- Holds two yoke plates apart beside a robot arm's shoulder, and gives a steering link its fixed end.
- Datum: the shoulder's axis at mid-height; x runs along the yoke.
- Yoke plates: inner faces at ±20.7 mm, 48 mm wide about the x axis, with 6.6 mm holes at x = 54 and 96.
- The link turns on an 8 mm shoulder screw at (0, 28). The screw's shoulder is 15 mm long and its M6 end takes a nut. The link is 4.8 mm thick and must lie 5.1 to 9.9 mm above mid-height.
- The arm's two plates, inner faces at ±16.5, sweep a radius of 28 mm round the shoulder on this side. Between them a sleeve 22 mm across turns about the shoulder's axis.
- The link pushes or pulls with up to 450 N, within 32° of the x axis.
- 200 a year, indoors.

Two jobs at different heights lead to a stepped shape, milled from 6061. The body fills the whole 41.4 mm between the yokes and is 70 × 32 mm in plan. It starts at x = 40, 12 mm outside the arm plates' sweep. Two 6.6 mm holes let long M6 screws clamp the yokes through it, and two screws stop it from turning.

A tongue 9.6 mm thick reaches from the body between the arm plates to the link's pivot. Its slanted edge passes the shoulder's sleeve with 4.5 mm to spare. Its 8 mm hole holds the screw's shoulder, of which 5.4 mm stands out above for the link.

At the tongue's narrowest, about 15.5 mm near its root, the worst pull makes 15 N m, or 39 MPa. The link's height above the tongue's middle adds some 14 MPa. Both are small for this alloy. A 6.5 mm fillet eases the inner corner.

The part in FreeCAD (millimetres):

```python
"""Yoke block."""

import FreeCAD as App
import Part
from FreeCAD import Vector

CLEAR = {2: 2.4, 3: 3.4, 4: 4.5, 5: 5.5, 6: 6.6, 8: 9}  # ISO 273 clearance holes
YOKE_GAP = 41.4
CRANK = 28
TONGUE = 9.6
BLOCK_SCREWS = (54, 96)
LINK_PIN = 8


def plate(points, thickness, radii):
    """A polygon as a plate centred on z = 0, with one radius for each corner."""
    corners = [Vector(x, y, -thickness / 2) for x, y in points]
    face = Part.Face(Part.makePolygon(corners + corners[:1]))
    solid = face.extrude(Vector(0, 0, thickness))
    for (x, y), r in zip(points, radii):
        if r:
            solid = solid.makeFillet(r, [edge_near(solid, Vector(x, y, 0))])
    return solid


def edge_near(shape, point):
    """The edge whose centre is nearest to a point."""
    return min(shape.Edges, key=lambda e: e.CenterOfMass.distanceToPoint(point))


def holes(d, points):
    """Cutters for through holes along z."""
    return [Part.makeCylinder(d / 2, YOKE_GAP + 2, Vector(x, y, -YOKE_GAP / 2 - 1)) for x, y in points]


block = plate([(40, -16), (110, -16), (110, 16), (40, 16)], YOKE_GAP, [3, 3, 3, 3])
tongue = plate(
    [(-9, CRANK - 6), (46, -6), (46, 16), (36, 16), (7, CRANK + 9), (-9, CRANK + 9)],
    TONGUE,
    [5, 0, 0, 8, 8, 8],
)
block = block.fuse(tongue).removeSplitter()

# inside corner where the underside of the tongue meets the block
block = block.makeFillet(6.5, [edge_near(block, Vector(40, -3, 0))])

for hole in holes(CLEAR[6], [(x, 0) for x in BLOCK_SCREWS]) + holes(LINK_PIN, [(0, CRANK)]):
    block = block.cut(hole)

result = block
Part.show(result)
```
